- Right half of the insulating housing of one 4000 A breaker pole; 12,000 a year.
- Datum: x from the pole's middle, y behind the steel bulkhead, z above the shelf. The next pole begins at x 63.
- Left half: meets at x 0, with grooves 2 to 5 wide, 2.2 deep, and sockets 14.5 wide, 6.2 deep round the rods.
- Earthed 10 mm tie rods at (y, z) 9, 14; 104, 14; 136, 269.
- Bulkhead: 4.8 tapping screws at x 36, z 110 and 209. Cranks and a link reach the carrier through its window, 34 wide, z 156 to 211.
- Conductors, 92.5 wide, seat at y 102 and 131. Their 56 mm studs leave rearward at z 105 and 223. An M6 countersunk screw at x 38, z 105 holds the lower one.
- Rear cover: 109.6 wide, seats at y 138, z 75 to 187. Its 10.8 spigot at x 17.5, z 178 takes an M6 screw into the upper conductor.
- Current sensor's retainer: snaps into the floor from the rear, below the cover, with a peg through the side wall at y 148, z 30.
- Contact carrier: 109.2 wide, on 12 mm trunnions ending at x 59.6, at y 60, z 85. Its web sweeps at R125.3 and must shut off the arc.
- An arc chute, 109 wide, drops in from above and slides 4 forward, its toe under a ledge at z 279. Its lid, 115 wide, seats at z 299. An M6 screw at x 25, y 136 holds it to a steel nut bar, 70 x 12 x 8, that lies in both halves.
- 1000 V, 12 kV impulse; arc gas at an estimated 2 bar.

Splitting the pole along its middle lets conductors and contacts drop in sideways. SMC is compression moulded: it insulates, does not melt near the arc, and its long fibres carry the gas pressure. Holes across the pull are drilled in jigs.

- **Side wall:** inside at x 55, it leaves 0.4 beside the carrier and 0.5 beside the chute. A 5 mm skin has ribs 3 high outside, out to x 63. The largest bay, 97 x 62, sees about 0.46 × 0.2 MPa × (62/5)² = 14 MPa.
- **Stacking:** poles bear on ribs and bosses. The rims lie 0.5 lower, so a warped rim cannot hold them apart. This takes in the front 8 mm, where the front wall runs up to z 311: left at x 63, they could still hold the poles apart. The left half's designer is asked to lower its rim there by the same 0.5.
- **Joint:** tongues 1.6 to 4.6 wide and 2 high block a straight path for gas. Above the upper stud, one 2.6 wide runs up the rear wall from z 254 to 285, through the rod's sleeve; without it the joint would be flat for 11 on either side of the sleeve. The left half's designer is asked for its groove, 3 wide and 2.2 deep, at y 133 to 136, z 254 to 285.5. The joint stays flat for 3 at the stud, behind the conductor's head, for 2 below the nut bar and for 3 above it. Sleeves of 14, 6 long, lengthen the creepage path to the earthed rods.
- **Carrier:** it turns in a blind bore of 12.2. A screen curved to R125.8 leaves its web 0.5 of gap at the side wall; the draft of 0.5° over 59 mm opens this to 1.0 at the joint.
- **Conductors:** ribs hold them sideways with 0.2 of play.

The part in build123d (millimetres):

```python
"""Right pole shell. Here y = 0 lies 68 in front of the bulkhead's rear face: y is the brief's y plus 68. x and z are the brief's."""

from itertools import pairwise
from math import radians, tan
from build123d import *

def grown(box, by):
    return (box[0] - by, box[1] + by, box[2] - by, box[3] + by)


O = (0, 0)
RIGHT = (1, 0, 0)
LEFT = (-1, 0, 0)
REAR = (0, 1, 0)
SIDES = (-1, 1)
CUT = Mode.SUBTRACT
GAP = 0.2
DRAFT = 0.5
M6_HOLE = 6.6
M6_SINK = 13.4
HEIGHT = 311
BACK = 218
TIE_RODS = [(77, 14), (172, 14), (204, 269)]
TIE_D = 10
ARCH = (124, 157)
BULKHEAD_Y = 64
BULKHEAD_T = 4
PITCH = 126
POLE_FRONT, POLE_REAR, POLE_BOTTOM, POLE_FLOOR, CHAMBER = BULKHEAD_Y + BULKHEAD_T, 209, 20, 25, 55
SHELL_PARTING, SHELL_SKIN, SHELL_WALL, RIM_RELIEF = 59, 60, 6, 0.5  # the stack of poles bears on ribs and bosses, never on the rims
TIE_BOSS_D, TIE_SLEEVE_D, TIE_SLEEVE_L = 18, 14, 6  # the sleeve lengthens the creepage path to the earthed rods
SLEEVE_PLAY, TONGUE_INSET, TONGUE_H = 0.5, 2.2, 2  # the sleeves' places may differ by 0.4 between two halves
SHELL_FILLET, BAY_FILLET = 1, 1.5
FRONT_WALL, DUCT_ROOF, PARTITION, SHELF, REAR_WALL = 73, 33, 170, 162, 199  # the front or lower face of each wall
DUCT_WEBS, DUCT_HALF = (104, 126, 148, PARTITION), 20
SHELL_RIBS_Y, SHELL_RIBS_Z = (72, 128, 173, 205), (36, 85, 140, 206, 256, 296)
RIB_IN, FIN_FOOT, FIN_STEP, TERMINAL_PAD_TOP = 58.3, 57, 116, 262
POLE_SCREW_X = 36
POLE_SCREW_Z = (110, 209)
POLE_PILOT = 4
POLE_PILOT_L = 16
POLE_BOSS_Y = (88, 78)
LINK_WINDOW, LINK_LINTEL = (-17, 17, 156, 211), 200.5  # in the bulkhead, and its top in the pole's front wall
SCREEN, SCREEN_R, SILL = (FRONT_WALL + 1, 112, 198, 215), 125.8, (FRONT_WALL + 1, 107.7, 81, 86)  # the carrier's web runs close under the screen and behind the sill
TERMINAL_Z = LOWER_Z, UPPER_Z = (105, 223)
TERMINAL_H = 56
SHROUD_WALL = 2.3
STUD_D = 56
LOWER_SCREWS = [(s * 38, LOWER_Z) for s in SIDES]
LOWER_SUNK = 0.3
REAR_COVER_Y, REAR_COVER_Z, REAR_SCREWS, REAR_SPIGOT = 206, (75, 187), [(-17.5, 178), (17.5, 178)], 11
BARRIER_Z = sum(TERMINAL_Z) / 2
BARRIER_SLOT = 3.6
REAR_NOTCH = (3, 7.5)
RETAINER_TOP = 40
RETAINER_PEG = (214, BACK, 28, 32)
SNAP_X = 30
SNAP_W = 5
SNAP_BARB = (REAR_COVER_Y + 2, POLE_FLOOR - 0.85)
SENSOR_R = 53
LID_Z, LID_HALF, LID_NECK, LID_FRONT, LID_LEDGE, LID_FLARE = 299, 57.5, 51.5, 76, 83, (95, 100)
CHUTE_SCREWS = [(-25, 204), (25, 204)]
NUT_BAR, NUT_BAR_HALF = (198, 210, 287.5, 295.5), 35
FINGER_GRIP_DEPTH = 32
TOE_TOP = HEIGHT - FINGER_GRIP_DEPTH
CARRIER_PIVOT = (128, 85)
FINGER_T = 7.5
FINGER_PITCH = 7.7
COMB_T = 3.8
FINGERS = [FINGER_PITCH * k + (COMB_T + GAP) * ((k > 1) - (k < -1)) for k in range(-5, 6)]  # four, three and four, with a rib of the carrier between
PACK_HALF = FINGERS[-1] + FINGER_T / 2
TRUNNION_D = 12
TRUNNION_L = 5
UPPER_BLOCK = (184, REAR_WALL, 169, 256)
LOWER_BLOCK = (152, PARTITION, 72, 135)


def side(x=0, origin=O):
    """A side view at x. The point named origin becomes the piece's own."""
    return Plane((x, -origin[0], -origin[1]), x_dir=REAR, z_dir=RIGHT)


def front(y=0):
    return Plane.XZ.offset(-y)


def top(z=0):
    return Plane.XY.offset(z)


def about(u, v, w, h):
    return (u - w / 2, u + w / 2, v - h / 2, v + h / 2)


def outline(*corners, mode=Mode.ADD):
    """A polygon in the open sketch; a corner's third number is its radius."""
    if sum(a[0] * b[1] - a[1] * b[0] for a, b in zip(corners, corners[1:] + corners[:1])) < 0:
        corners = corners[::-1]
    face = Face(Wire.make_polygon([c[:2] for c in corners]))
    for c in corners:
        if len(c) > 2:
            face = face.fillet_2d(c[2], [face.vertices().sort_by_distance((c[0], c[1], 0))[0]])
    add(face, mode=mode)


def rect(box, r=0, mode=Mode.ADD):
    outline(*[(box[u], box[v], r)[:3 if r else 2] for u, v in ((0, 2), (1, 2), (1, 3), (0, 3))], mode=mode)


def discs(d, *centres, mode=Mode.ADD):
    with Locations(*centres):
        Circle(d / 2, mode=mode)


def raised(sketch, plane, depth, draft=0, mode=Mode.ADD):
    """Extrudes a sketch from its plane; with draft, its walls lean in."""
    bodies = [Solid.extrude(face, plane.z_dir * depth) for face in sketch.faces()]
    if draft:
        bodies = [b.draft([f for f in b.faces() if abs(f.normal_at().dot(plane.z_dir)) < 0.5], plane, draft if depth > 0 else -draft) for b in bodies]
    add(bodies, mode=mode)


def pads(plane, boxes, depth, draft=0, r=0, mode=Mode.ADD):
    with BuildSketch(plane) as sketch:
        for box in boxes:
            rect(box, r)
    raised(sketch.sketch, plane, depth, draft, mode)


def pad(plane, box, depth, draft=0, r=0, mode=Mode.ADD):
    pads(plane, [box], depth, draft, r, mode)


def bosses(plane, d, centres, depth, draft=0, mode=Mode.ADD):
    with BuildSketch(plane) as sketch:
        discs(d, *centres)
    raised(sketch.sketch, plane, depth, draft, mode)


def holes(plane, d, centres, depth, draft=0):
    bosses(plane, d, centres, depth, draft, CUT)


def countersinks(plane, d, centres, angle=90):
    with Locations(plane):
        with Locations(*centres):
            Cone(0, d / 2, d / 2 / tan(radians(angle / 2)), align=(Align.CENTER, Align.CENTER, Align.MAX), mode=CUT)


def sunk(sketch, plane, depth, draft, r):
    """Cuts pockets that open out from their floors on the plane, and rounds these floors."""
    with BuildPart() as room:
        raised(sketch, plane, depth, -draft)
        fillet([edge for edge in room.edges() if plane.contains(edge @ 0.5)], r)
    add(room.part, mode=CUT)


def blend(piece, r, longer=0, where=lambda middle: True):
    """Rounds a piece's sharp inside corners, or those that are longer than so much and have their middles there."""
    normals = {edge: [] for edge in piece.edges()}
    for face in piece.faces():
        for edge in face.edges():
            normals[edge].append(face.normal_at(edge @ 0.5))
    sharp = [(edge, ways[0] - ways[-1]) for edge, ways in normals.items() if edge.length > longer and where(edge @ 0.5) and ways[0].get_angle(ways[-1]) > 30]
    fillet([edge for edge, aside in sharp if piece.part.is_inside(edge @ 0.5 + aside * 0.03)], r)


def off_seats(corner):
    """Whether a shell's corner lies above its floor, and clear of the seats of rear cover, chute lid and conductors."""
    return corner.Y < REAR_COVER_Y - 1 and POLE_FLOOR - 1 < corner.Z < LID_Z - 1 and abs(corner.X - PACK_HALF) > 1


drilled = True
tongues = True
drilled = drilled

parting, joint, outer, w = side(SHELL_PARTING), side(), PITCH / 2 - SHELL_PARTING, SHELL_WALL
cheek, rim, fin = (POLE_FRONT, POLE_REAR, POLE_BOTTOM, LID_Z), (POLE_FRONT, BACK, LID_Z, HEIGHT), (POLE_REAR - 2, BACK, POLE_BOTTOM, LID_Z)
walls = [(FRONT_WALL, BACK, POLE_BOTTOM, POLE_FLOOR), (POLE_FRONT, LID_FRONT, LID_Z - w, HEIGHT), (REAR_WALL, POLE_REAR, REAR_COVER_Z[1], TERMINAL_PAD_TOP),
         (FRONT_WALL, FRONT_WALL + w, DUCT_ROOF, LID_Z), (FRONT_WALL, LID_LEDGE, TOE_TOP + GAP, LID_Z), (FRONT_WALL, PARTITION + w, DUCT_ROOF, DUCT_ROOF + w + 1),
         (PARTITION, PARTITION + w, DUCT_ROOF, SHELF + w), (PARTITION, REAR_COVER_Y, LOWER_Z + SENSOR_R + 1, SHELF + w), (REAR_WALL, REAR_COVER_Y, SHELF, LID_Z),
         (*grown(NUT_BAR, 3.5)[:3], LID_Z), SILL, *[(POLE_FRONT, y, z - 5, z + 5) for y, z in zip(POLE_BOSS_Y, POLE_SCREW_Z)]]
webs = [(y, y + w, POLE_FLOOR - 1, DUCT_ROOF + 1) for y in DUCT_WEBS]  # they make a box of floor and duct roof
steadies = [(y0 + 4, y1 + 1, z - 2, z + 2) for y0, y1, z0, z1 in (LOWER_BLOCK, UPPER_BLOCK) for z in (z0 + 10, (z0 + z1) / 2, z1 - 10)]  # they locate the conductors
seams = [(FRONT_WALL, FRONT_WALL + w, DUCT_ROOF, LINK_WINDOW[2]), (FRONT_WALL, FRONT_WALL + w, LINK_LINTEL, LID_Z), walls[5], walls[7],
         (PARTITION, PARTITION + w, DUCT_ROOF, LOWER_Z - 29), (PARTITION, PARTITION + w, LOWER_Z + 29, SHELF + w), (REAR_WALL, REAR_COVER_Y, SHELF, UPPER_Z - 29),
         (REAR_WALL, REAR_COVER_Y, UPPER_Z + 29, NUT_BAR[2])]  # the last runs through the upper rod's sleeve
with BuildPart() as p:
    pad(parting, cheek, CHAMBER - SHELL_PARTING, DRAFT)
    pads(parting, walls, -SHELL_PARTING, DRAFT)
    bosses(parting, TIE_BOSS_D, TIE_RODS, -SHELL_PARTING, DRAFT)
    with BuildSketch(parting) as screen:
        rect(SCREEN)
        discs(2 * SCREEN_R, CARRIER_PIVOT, mode=CUT)
    raised(screen.sketch, parting, -SHELL_PARTING, DRAFT)
    pads(parting, webs, DUCT_HALF - SHELL_PARTING, DRAFT)
    pads(parting, steadies, PACK_HALF + GAP - SHELL_PARTING, 1)
    blend(p, SHELL_FILLET, where=off_seats)
    pad(side(CHAMBER), grown((REAR_COVER_Y - 0.5, BACK, POLE_FLOOR, RETAINER_TOP), (SHELL_PARTING - CHAMBER) * tan(radians(DRAFT))), -w, -DRAFT, mode=CUT)  # the retainer's seat
    pads(parting, [cheek, *walls], outer, DRAFT)
    pad(side(SHELL_PARTING + outer - RIM_RELIEF), (POLE_FRONT - 1, LID_FRONT + 1, LID_Z, HEIGHT + 1), 1, -DRAFT, mode=CUT)  # the front wall's end lies as low as the rim
    pad(parting, rim, outer - RIM_RELIEF, DRAFT)
    bosses(parting, TIE_BOSS_D, TIE_RODS, outer, DRAFT)
    pad(parting, rim, LID_HALF + GAP - SHELL_PARTING, DRAFT)
    pad(parting, (POLE_FRONT, LID_FLARE[1] + 2, LID_Z, HEIGHT), LID_NECK + GAP - SHELL_PARTING, DRAFT)
    with BuildSketch(top(LID_Z)) as flare:
        outline((LID_NECK, LID_FLARE[0] - 0.3), (LID_HALF + GAP, LID_FLARE[1] - 0.1), (LID_HALF + GAP, LID_FLARE[1] + 3), (LID_NECK, LID_FLARE[1] + 3))
    raised(flare.sketch, top(LID_Z), HEIGHT - LID_Z, mode=CUT)
    for box, depth in ((fin, RIB_IN - SHELL_PARTING), ((*fin[:3], REAR_COVER_Z[0]), FIN_FOOT - SHELL_PARTING), (fin, 2), ((*fin[:3], FIN_STEP), 2.6)):  # with its neighbour, the groove for a phase barrier
        pad(parting, box, depth, DRAFT)
    for depth in (outer, -outer):
        pad(parting, about(BACK, BARRIER_Z, 2 * (BACK - POLE_REAR - 1), BARRIER_SLOT), depth, -1, mode=CUT)
    with BuildSketch(side(SHELL_SKIN)) as bays:
        for z0, z1 in pairwise(SHELL_RIBS_Z):
            for y0, y1 in pairwise(y for y in SHELL_RIBS_Y if y != CARRIER_PIVOT[0] or not z0 < ARCH[1] < z1):
                rect(grown((y0, y1, z0, z1), -2), 3)
        discs(24, CARRIER_PIVOT, TIE_RODS[2], mode=CUT)
    sunk(bays.sketch, side(SHELL_SKIN), outer, 2, BAY_FILLET)
    with BuildSketch(side(LINK_WINDOW[1])) as window:  # its top is bevelled for the cranks
        outline((POLE_FRONT - 1, LINK_WINDOW[2]), (FRONT_WALL + w + 1, LINK_WINDOW[2]), (FRONT_WALL + w + 1, LINK_LINTEL), (FRONT_WALL + 1, LINK_LINTEL), (POLE_FRONT - 1, LINK_LINTEL + 8))
    raised(window.sketch, side(LINK_WINDOW[1]), -20, -1, CUT)
    pad(side(REAR_NOTCH[0]), (REAR_COVER_Y, BACK, REAR_COVER_Z[1] - 1, UPPER_Z - TERMINAL_H / 2 - SHROUD_WALL), -REAR_NOTCH[0], -1, mode=CUT)
    pad(side(SNAP_X + SNAP_W), (REAR_COVER_Y - 0.5, SNAP_BARB[0] + 0.1, SNAP_BARB[1] - GAP, POLE_FLOOR + 1), -SNAP_X - SNAP_W, -DRAFT, mode=CUT)  # for the retainer's barb
    pad(side(NUT_BAR_HALF + GAP), grown(NUT_BAR, 0.05), -NUT_BAR_HALF - GAP, -DRAFT, mode=CUT)
    holes(front(PARTITION - 1), STUD_D + 0.4, [(0, LOWER_Z)], -w - 2)
    holes(front(REAR_WALL - 1), STUD_D + 0.4, [(0, UPPER_Z)], REAR_WALL - POLE_REAR - 2)
    if tongues:
        bosses(joint, TIE_SLEEVE_D, TIE_RODS, -TIE_SLEEVE_L, DRAFT)
        pads(joint, [grown(seam, -TONGUE_INSET) for seam in seams], -TONGUE_H)
    else:
        holes(joint, TIE_SLEEVE_D + SLEEVE_PLAY, TIE_RODS, TIE_SLEEVE_L + GAP, DRAFT)
        pads(joint, [grown(seam, GAP - TONGUE_INSET) for seam in seams], TONGUE_H + GAP, mode=CUT)
    for depth in (outer, -SHELL_PARTING - TIE_SLEEVE_L):
        holes(parting, TIE_D + GAP, TIE_RODS, depth, -DRAFT)
    for depth in (outer, -outer - 2 * SHELL_FILLET):
        pads(parting, [grown(RETAINER_PEG, GAP), (POLE_FRONT - 1, FRONT_WALL + 12, POLE_FLOOR + 0.5, DUCT_ROOF - 0.5)], depth, -1, mode=CUT)
    holes(side(CHAMBER), TRUNNION_D + GAP, [CARRIER_PIVOT], TRUNNION_L)
    if drilled:
        pilots = [(POLE_SCREW_X, z) for z in POLE_SCREW_Z]
        holes(front(POLE_FRONT), POLE_PILOT, pilots, -POLE_PILOT_L)
        countersinks(front(POLE_FRONT + POLE_PILOT_L), POLE_PILOT, pilots, 118)
        holes(front(REAR_COVER_Y), REAR_SPIGOT, REAR_SCREWS[1:], REAR_COVER_Y - REAR_WALL)
        holes(front(PARTITION + w), M6_HOLE, LOWER_SCREWS[1:], w)
        countersinks(Plane((0, PARTITION + w, 0), x_dir=LEFT, z_dir=REAR), M6_SINK + 2 * LOWER_SUNK, LOWER_SCREWS[:1])
        holes(top(LID_Z), M6_HOLE, CHUTE_SCREWS[1:], NUT_BAR[3] - LID_Z)

result = p.part
```
